A drone's tilting camera hangs between two upright plates; this is one of them. Take the camera's pivot as origin, x to the rear, y up, in mm.

- The lower deck's top face is at y = -15.2 and the upper deck's underside at y = 9.3. Both are 1.5 thick, with slots 1.7 x 5.6 centred on x = 0.
- Posts 24.5 long set the deck spacing. The plate must be nipped between the decks without rattle.
- A post 4 in diameter has its axis at x = -9.4, 1.55 outboard of the slots' centre line.
- An M2 screw through the origin is both pivot and clamp.
- The camera's yoke has a peg 2.4 in diameter, 4.4 from the pivot. It stands straight above the pivot when the camera is level and moves rearward as the lens rises. Travel must end at 0 and 40°.
- Load: a 5 g camera at 20 g, about 1 N.

The drone needs two, so 2,000 a year.

With only 1 N to carry, fit matters more than strength. The plate is routed from 1.5 mm aluminium 7075-T6, which enters the 1.7 mm slots with 0.1 mm a side. It is flat, so the same piece serves left and right.

Tabs 5.5 mm long pass through both decks and end flush with their outer faces. The shoulders beside them are 24.54 mm apart, 0.04 more than the posts, so the deck screws pinch the plate. That height is held to close limits. Small round reliefs at the tab roots let the shoulders sit flat, where a round cutter would otherwise leave a fillet. The tab ends are chamfered to find their slots.

The plate is 14 mm long, which leaves about 0.5 mm to the post. The peg runs in an arc slot 2.9 mm wide. The slot's centre line is shorter than 40° by the peg's play, so the peg meets the ends at 0 and 40°.

CAD program (FreeCAD, mm):

```python
"""Side plate. x runs to the rear, y up; the pivot is the origin."""

from math import cos, degrees, radians, sin, sqrt
import FreeCAD as App
import Part
from FreeCAD import Vector

FOOT_H = 5
ARM_T = 3
TOP_T = 1.5
SIDE_T = 1.5
BOTTOM_T = 1.5
SHORT_POST = 20
ARM_Z = FOOT_H
LOWER_Z = ARM_Z - BOTTOM_T
MOTOR_Z = ARM_Z + ARM_T
DECK_Z = MOTOR_Z + BOTTOM_T
TOP_Z = DECK_Z + SHORT_POST
PAD_Z = TOP_Z + TOP_T
CORNER_R = 1  # least corner of a routed outline
M2_CLEAR = 2.2
SIDE_L = 14
PIVOT_Z = 20.2
TAB_L, TAB_LEAD, RELIEF_D = 5.5, 0.3, 1.3
PINCH = 0.04  # the side plates' shoulders stand above the standoffs, so the top plate clamps them
TILT_LOW = 0
TILT_HIGH = 40
PEG_D, PEG_AT, PEG_SLOT = 2.4, 4.4, 2.9  # a peg of the adapter runs in the slot above the pivot and ends the tilt


def line(a, b):
    return Part.LineSegment(a, b).toShape()


def arc(a, b, c):
    return Part.Arc(a, b, c).toShape()


def polar(radius, angle):
    return Vector(radius * cos(radians(angle)), radius * sin(radians(angle)), 0)


low, high = ARM_Z - PIVOT_Z, TOP_Z + PINCH - PIVOT_Z
play = degrees((PEG_SLOT - PEG_D) / 2 / PEG_AT)

# outline: a tab with relieved roots at each end
half, tab = SIDE_L / 2, TAB_L / 2
tab_low = low - BOTTOM_T
tab_high = tab_low + PAD_Z - LOWER_Z
bend = CORNER_R * (1 - sqrt(0.5))
edges = [
    line(Vector(-tab + TAB_LEAD, tab_low, 0), Vector(tab - TAB_LEAD, tab_low, 0)),
    line(Vector(half, low + CORNER_R, 0), Vector(half, high - CORNER_R, 0)),
    line(Vector(tab - TAB_LEAD, tab_high, 0), Vector(-tab + TAB_LEAD, tab_high, 0)),
    line(Vector(-half, high - CORNER_R, 0), Vector(-half, low + CORNER_R, 0)),
]
for shoulder, end, up in ((low, tab_low, -1), (high, tab_high, 1)):
    for side in (-1, 1):
        lead_in = Vector(side * (tab - TAB_LEAD), end, 0)
        lead_out = Vector(side * tab, end - up * TAB_LEAD, 0)
        root = Vector(side * tab, shoulder, 0)
        relief_mid = Vector(side * (tab + RELIEF_D / 2), shoulder - up * RELIEF_D / 2, 0)
        relief_end = Vector(side * (tab + RELIEF_D), shoulder, 0)
        corner_start = Vector(side * (half - CORNER_R), shoulder, 0)
        corner_mid = Vector(side * (half - bend), shoulder - up * bend, 0)
        corner_end = Vector(side * half, shoulder - up * CORNER_R, 0)
        edges += [
            line(lead_in, lead_out),
            line(lead_out, root),
            arc(root, relief_mid, relief_end),
            line(relief_end, corner_start),
            arc(corner_start, corner_mid, corner_end),
        ]
outline = Part.Wire(Part.sortEdges(edges)[0])
plate = Part.Face(outline).extrude(Vector(0, 0, SIDE_T))

# slot for the peg
start = 90 - TILT_HIGH + play
stop = 90 - TILT_LOW - play
middle = (start + stop) / 2
inner, outer = PEG_AT - PEG_SLOT / 2, PEG_AT + PEG_SLOT / 2
start_cap = polar(PEG_AT, start) + polar(PEG_SLOT / 2, start - 90)
stop_cap = polar(PEG_AT, stop) + polar(PEG_SLOT / 2, stop + 90)
swing = Part.Wire([
    arc(polar(outer, start), polar(outer, middle), polar(outer, stop)),
    arc(polar(outer, stop), stop_cap, polar(inner, stop)),
    arc(polar(inner, stop), polar(inner, middle), polar(inner, start)),
    arc(polar(inner, start), start_cap, polar(outer, start)),
])
slot = Part.Face(swing).extrude(Vector(0, 0, SIDE_T + 2))
slot.translate(Vector(0, 0, -1))
plate = plate.cut(slot)

plate = plate.cut(Part.makeCylinder(M2_CLEAR / 2, SIDE_T + 2, Vector(0, 0, -1)))

result = plate
Part.show(result)
```
